Two equal arms join a 61 kg hatch lid to its hinge shaft. Datum: shaft axis, lid shut; x runs toward the lid, y up.

- Shaft 30 mm, key 8 × 7 × 36 mm. Balance springs send 151 N m through each arm.
- Lid: centre of mass at x = 440. Its pad, with shim, lies at y = -50 from x = 110 to 188, with M12 threads at x = 128 and 168.
- Inner faces 76 mm apart, joined by a 25 mm tie at (75, -20) with M10 screws. Fixed housings stand 84 mm from the middle plane; keep 5 mm clear. They reach 50 mm from the axis toward the lid and upward, and x = 80 only below y = -65, so the heads of the tie's screws pass outside them.
- A hold-open bolt, 14 mm with a 10 mm stem, slides through one arm, 37 mm from the axis and 10° below x.
- The arm stops the lid at 100° on a shelf 95 mm below the axis. Someone may push with 200 N, 620 mm out.
- Sea water; two a year.

At 40 mm thick the arm takes the whole 36 mm key and leaves 6 mm to the housing. The key's force is 151 N m / 15 mm = 10 kN, about 120 MPa on its side, which 316 bears. The arm is plasma-cut, milled all round, bored and broached.

Its foot is 24 mm thick and fills the pad from x = 110 to 187. With half the lid's weight 330 mm further out, it sees about 26 MPa. With the lid locked shut, the springs' whole 151 N m bends it: 151 N m / 3840 mm³ = 39 MPa, which 316 bears easily.

Behind the shaft a tail is cut so that its end lies flat on the shelf at 100°. After the 9 mm corner radii about 17 mm of flat remains, which is ample for the few kilonewtons of a hard push.

The bolt's bore is 14 mm for 30 mm of the thickness, then 10.5 mm. The step stops the bolt. Both arms have it, so one part serves either side.

The model, in build123d:

```python
"""Hinge arm. Its tail lands on the shelf when the lid is open."""

import math
from build123d import *

LEAD_IN = 0.6
HATCH_TOP = 1075
LID_FLANGE = 16
LID_TOP = HATCH_TOP + LID_FLANGE
ARM_PAD_T = 28
ARM_PAD_TOP = LID_TOP + ARM_PAD_T
HINGE_Z = 1170
HINGE_OPEN = 100
HINGE_H = HINGE_Z - HATCH_TOP
SHAFT_D = 30
ARM_T = 40
ARM_FOOT = (110, 187)
ARM_FOOT_T = 24
ARM_SCREWS = (128, 168)
ARM_HUB = 36
ARM_TAIL = (-15, -45)
ARM_CORNER = 9
TIE_AT = (75, -20)
BIG_KEY = dict(b=8, h=7, length=36, shaft=4, hub=3.3)  # DIN 6885 A
SHIM_T = 1  # chosen at fitting, so that the shaft lies in the middle of its float
LATCH_R = 37
LATCH_D = 14
LATCH_STEM = 10
LATCH_STEP = 10
CLEAR = {3: 3.4, 4: 4.5, 5: 5.5, 6: 6.6, 8: 9, 10: 11, 12: 13.5, 16: 17.5, 20: 22}
UNDER = (Align.CENTER, Align.CENTER, Align.MAX)
CUT = Mode.SUBTRACT


def sin(a):
    return math.sin(math.radians(a))


def cos(a):
    return math.cos(math.radians(a))


def polar(r, a):
    return (r * cos(a), r * sin(a))


def turned(p, a):
    return (p[0] * cos(a) - p[1] * sin(a), p[0] * sin(a) + p[1] * cos(a))


def facing(at, way):
    return Location(Plane(origin=at, z_dir=way))


def bore(d, depth):
    """A flat-bottomed hole down from each current place."""
    Cylinder(d / 2, depth, align=UNDER, mode=CUT)


def lead_in(d, z):
    """A chamfer at the mouth of a bore on the z axis, which opens upward at z."""
    with Locations((0, 0, z)):
        Cone(d / 2 - LEAD_IN, d / 2 + LEAD_IN, 2 * LEAD_IN, align=UNDER, mode=CUT)


def holes(places, d):
    """Round holes in the current sketch."""
    with Locations(*places):
        Circle(d / 2, mode=CUT)


def keyway(d, key, angle=0):
    """A hub's bore and keyway in the current sketch."""
    Circle(d / 2, mode=CUT)
    Rectangle(d / 2 + key["hub"], key["b"], rotation=angle, align=(Align.MIN, Align.CENTER), mode=CUT)


LATCH_AT = polar(LATCH_R, 90 - HINGE_OPEN)
ARM_SOLE = ARM_PAD_TOP + SHIM_T - HINGE_Z
ARM_OUTLINE = [(ARM_FOOT[0], ARM_SOLE), (ARM_FOOT[1], ARM_SOLE), (ARM_FOOT[1], ARM_SOLE + ARM_FOOT_T), (ARM_FOOT[0], ARM_SOLE + ARM_FOOT_T), (LATCH_R, ARM_HUB),
               *[turned((u, -HINGE_H), -HINGE_OPEN) for u in ARM_TAIL[::-1]], (-ARM_HUB, -ARM_HUB), (LATCH_R, -ARM_HUB)]

with BuildPart() as arm:
    with BuildSketch() as outline:
        Polygon(*ARM_OUTLINE, align=None)
        fillet([v for v in outline.vertices() if v.Y > ARM_SOLE + 1], ARM_CORNER)
        keyway(SHAFT_D, BIG_KEY, 90)
        holes([LATCH_AT], LATCH_STEM + 0.5)
        holes([TIE_AT], CLEAR[10])
    extrude(amount=ARM_T)
    lead_in(SHAFT_D, ARM_T)
    with Locations((*LATCH_AT, ARM_T)):
        bore(LATCH_D, ARM_T - LATCH_STEP)
        lead_in(LATCH_D, 0)
    with Locations(*[facing((u, ARM_SOLE + ARM_FOOT_T, ARM_T / 2), (0, 1, 0)) for u in ARM_SCREWS]):
        bore(CLEAR[12], ARM_FOOT_T)

result = arm.part
```
